An emergency stop button sits on the rear face of a robot that backs up to a charging dock. Mounted on the panel itself it would hit the dock, so it needs a recessed mounting.

The button fits a 22 mm hole and is clamped by a nut from behind. Measured from its mounting face, its mushroom, 30 mm across, reaches 28 mm out, and 24 mm when latched. People must be able to hit it with a palm, then grip it all round and twist it free.

The panel is 1.5 mm steel; its opening and screw holes will follow your part. Charging contacts beside it stand 9.5 mm out of the panel's outer face, and the button must stay behind them. Directly behind the panel a frame plate leaves a round opening 71 mm across.

Allow for a blow of 150 N. The surround must be yellow, as ISO 13850 asks. 800 a year.

A round recess with a flat floor is a plain turning job, so I cut it from 6061-T6 bar and powder coat it yellow.

Depth comes first. The mounting face lies 19.5 behind the panel, 21 from its outer face with the sheet counted. The mushroom then stands 7 out, which is 2.5 behind the contacts, and still 3 out when latched, so a palm reaches it either way.

Width comes from fingers. A 58 mm bore leaves 14 all round the mushroom. The outside is 70, which passes the frame's opening with 0.5 a side.

That makes a 6 mm wall, enough for M3 threads in the rim on a 64 mm circle. Three of them, 7 deep, hold the cup from the panel's front, with no loose nuts. A blow pulls on these screws with about 50 N each, which is little.

The floor is 3 thick with a 22.3 hole for the button.

The part in FreeCAD (millimetres):

```python
"""Stop cup.

The rim lies at z = 0, on the panel's inner face, 1.5 behind its outer face; z points into the robot.
"""

import math
import FreeCAD as App
import Part
from FreeCAD import Vector

PITCH = {3: 0.5, 4: 0.7, 5: 0.8, 6: 1.0}
CUP_D = 70
CUP_BORE = 58
CUP_DEPTH = 19.5
CUP_FLOOR = 3
CUP_THREAD = 7
CUP_SCREWS = [((CUP_D + CUP_BORE) / 4 * math.cos(a), (CUP_D + CUP_BORE) / 4 * math.sin(a)) for a in map(math.radians, (0, 120, 240))]
LARGE_FITTING = 22
PANEL_PLAY = 0.3


def tan(degrees):
    return math.tan(math.radians(degrees))


def blind_thread(d, depth):
    """What drill and tap take from a face at z = 0: the thread, three pitches of core hole and the drill's point."""
    core, deep = (d - PITCH[d]) / 2, depth + 3 * PITCH[d]
    thread = Part.makeCylinder(d / 2, depth)
    core_hole = Part.makeCylinder(core, deep)
    point = Part.makeCone(core, 0, core * tan(31), Vector(0, 0, deep))
    return thread.multiFuse([core_hole, point]).removeSplitter()


r, bore, hole, floor = CUP_D / 2, CUP_BORE / 2, (LARGE_FITTING + PANEL_PLAY) / 2, CUP_DEPTH + CUP_FLOOR

cup = Part.makeCylinder(r, floor)
cup = cup.cut(Part.makeCylinder(bore, CUP_DEPTH))
cup = cup.cut(Part.makeCylinder(hole, floor))
for x, y in CUP_SCREWS:
    cup = cup.cut(blind_thread(3, CUP_THREAD).translated(Vector(x, y, 0)))

result = cup.removeSplitter()
Part.show(result)
```
